- One sheet of the 14 mm iron stack in a robot joint's outer-rotor motor.
- Inside: bonded on a seat 79.9 across. The seat has a round groove at 180°, 4 in diameter and 0.7 deep, so 3.0 wide at the surface, centred 41.25 from the axis, which must set the stack's angle.
- Outside: 42 magnets with their faces at radius 51.
- Windings: 36 coils, one to a tooth, each 14 turns of 0.8 wire in two layers. A 0.2 epoxy skin lies between iron and wire.
- Magnetic field alternates at up to 630 Hz.
- The motor gives 12.6 N m for a second.
- 60,000 sheets a year. The maker's biggest press gives 45 t.

At 630 Hz plain steel sheet would run hot, so the sheet is M270-35A, 0.35 thick, from strip insulated on both faces. Forty make the 14 mm stack.

Sixty thousand a year pay for a progressive die. About 1,320 mm of cut edge × 0.35 × 550 MPa is 254 kN, or 26 t, which the press can give.

- The outside is 101, for an air gap of 0.5.
- Teeth are 3.6 wide. Each splits its flux two ways into the back iron, so 2.2 is enough there.
- Slots run from radius 42.2 to 49.5. At the bottom they are about 3.8 wide. Less two skins that leaves 3.4, for four wires of 0.8.
- The 2 mm mouth, 1.6 when coated, lets the wire through.
- A round tab 3.8 in diameter, 2.8 wide where it leaves the bore, fits the seat's groove.

CAD program (CadQuery, mm):

```python
"""Stator lamination."""

from math import asin, cos, degrees, radians, sin
import cadquery as cq

SLOTS = 36
STATOR_ID = 80
STATOR_OD = 101
SHEET_T = 0.35
BACK_IRON, TOOTH_W, TOOTH_TIP, SLOT_MOUTH, SLOT_FILLET = 2.2, 3.6, 1, 2, 0.3
STATOR_BOND = 0.1
TAB_ANGLE, TAB_GROOVE_D, TAB_GROOVE_DEPTH, TAB_PLAY = 180, 4, 0.7, 0.2  # a round tab in the bore clocks the sheets


def polar(r, angle):
    return r * cos(radians(angle)), r * sin(radians(angle))


TAB = polar((STATOR_ID - STATOR_BOND + TAB_GROOVE_D) / 2 - TAB_GROOVE_DEPTH, TAB_ANGLE)


def sector(r0, r1, count, spoke_w):
    """The field between two of so many parallel-sided spokes, the first of which lies on +x."""
    pitch = 360 / count
    a0, a1 = (degrees(asin(spoke_w / 2 / r)) for r in (r0, r1))
    return (
        cq.Workplane("XY")
        .moveTo(*polar(r0, a0))
        .lineTo(*polar(r1, a1))
        .threePointArc(polar(r1, pitch / 2), polar(r1, pitch - a1))
        .lineTo(*polar(r0, pitch - a0))
        .threePointArc(polar(r0, pitch / 2), polar(r0, a0))
        .close()
        .extrude(SHEET_T)
    )


def stator_slot():
    """The slot that follows the tooth on +x, with its mouth running out past the rim."""
    mouth = (
        cq.Workplane("XY")
        .center(STATOR_OD / 2 - TOOTH_TIP / 2, 0)
        .rect(2 * TOOTH_TIP, SLOT_MOUTH)
        .extrude(SHEET_T)
        .rotate((0, 0, 0), (0, 0, 1), 180 / SLOTS)
    )
    return (
        sector(STATOR_ID / 2 + BACK_IRON, STATOR_OD / 2 - TOOTH_TIP, SLOTS, TOOTH_W)
        .edges("|Z")
        .fillet(SLOT_FILLET)
        .union(mouth)
    )


def stator_bore():
    tab = cq.Workplane("XY").center(*TAB).circle((TAB_GROOVE_D - TAB_PLAY) / 2).extrude(SHEET_T)
    return cq.Workplane("XY").circle(STATOR_ID / 2).extrude(SHEET_T).cut(tab)


sheet = cq.Workplane("XY").circle(STATOR_OD / 2).extrude(SHEET_T).cut(stator_bore())

slot = stator_slot()
for i in range(SLOTS):
    sheet = sheet.cut(slot.rotate((0, 0, 0), (0, 0, 1), i * 360 / SLOTS))

result = sheet
```
